The lift screw of a wafer robot turns in a pair of bearings at its foot. Your part holds their outer rings up in the housing and shuts the housing from below, so that grease stays in and dust stays out.

Heights are from the base plate's underside, on which the robot stands on the bench, so nothing may project below it. The plate has a bore of 41 mm. In it, the bearing housing's flat underside lies at 7.5 mm. That face has four M3 holes, 11 mm deep, evenly spaced on a circle of 33 mm. The outer rings are 26 mm across in a bore of the same size, and their lower face is nominally at 7.5 mm too; short rings may put it up to 0.5 mm higher. A lock nut, 18.5 mm over its corners, and the screw's end turn inside, down to 2.5 mm.

When the lift pushes up, the screw presses the bearings down on your part with up to 480 N. Clean air, 15 to 35 °C; 400 a year.

The part is both a bearing clamp and a lid, in 7.5 mm of height. I turn a closed cup from 6061-T6 bar, 40.8 mm across and 7.2 high, so it ends 0.3 mm above the base's underside.

Its nose, 25.6 mm outside and 22 inside, presses on the outer rings alone. The rim beside it is 0.8 mm lower. If the rings are 0.5 mm short, the nose follows them into the housing and 0.3 mm of gap still remains. With a flush rim, the cup would meet the housing first and leave the bearings loose.

The 22 mm bore clears the turning nut by 1.75 mm all round. The floor is 1.2 mm thick and lies 1 mm below the screw's end, or 0.5 mm if the rings are 0.5 mm short.

The lift's 480 N hangs on this part. Four M3 screws take 120 N each, which is 120 / 5.03 = 24 MPa. On the nose it makes 480 / 135 = 3.6 MPa, low enough for aluminium. The screws are countersunk, so the foot stays flat.

The model, in OpenSCAD:

```openscad
// Foot retainer. A cup over the lock nut: it shuts the housing below, and its nose clamps the outer rings.
// z = 0 is the cup's underside, RETAINER_Z above the base plate's.

$fn = 96;

SCREW = 3;
SCREW_CLEAR = 3.4;
BEARING_D = 26;  // 7000
TAKE_UP = 0.8;   // gap between rim and housing, as the two outer rings together may be 0.5 short
FOOT_SPIGOT = 41;
FOOT_Z = 7.5;
FOOT_LIP_D = 22;
RETAINER_Z = 0.3;
RETAINER_FLOOR = 1.2;
RETAINER_PCD = 33;

rim = FOOT_SPIGOT - 0.2;
nose = BEARING_D - 0.4;
top = FOOT_Z - RETAINER_Z;
eps = 0.01;

// Half the section of a turned piece, from [diameter, z] corners.
module profile(corners) {
    polygon([for (c = corners) [c[0] / 2, c[1]]]);
}

// The points of a bolt circle.
module ring(pcd, count, start = 0) {
    for (k = [0 : count - 1])
        rotate([0, 0, start + k * 360 / count])
            translate([pcd / 2, 0, 0])
                children();
}

// For ISO 10642 heads.
module countersink(m, clear, depth) {
    translate([0, 0, -eps]) {
        cylinder(d = clear, h = depth + eps);
        // The 45 degree cone runs on below the face.
        cylinder(r1 = 1.12 * m + eps, r2 = m / 2, h = 0.62 * m + eps);
    }
}

difference() {
    rotate_extrude()
        profile([
            [0, 0],
            [rim, 0],
            [rim, top - TAKE_UP],
            [nose, top - TAKE_UP],
            [nose, top],
            [FOOT_LIP_D, top],
            [FOOT_LIP_D, RETAINER_FLOOR],
            [0, RETAINER_FLOOR]
        ]);
    ring(RETAINER_PCD, 4, 45)
        countersink(SCREW, SCREW_CLEAR, top);
}
```
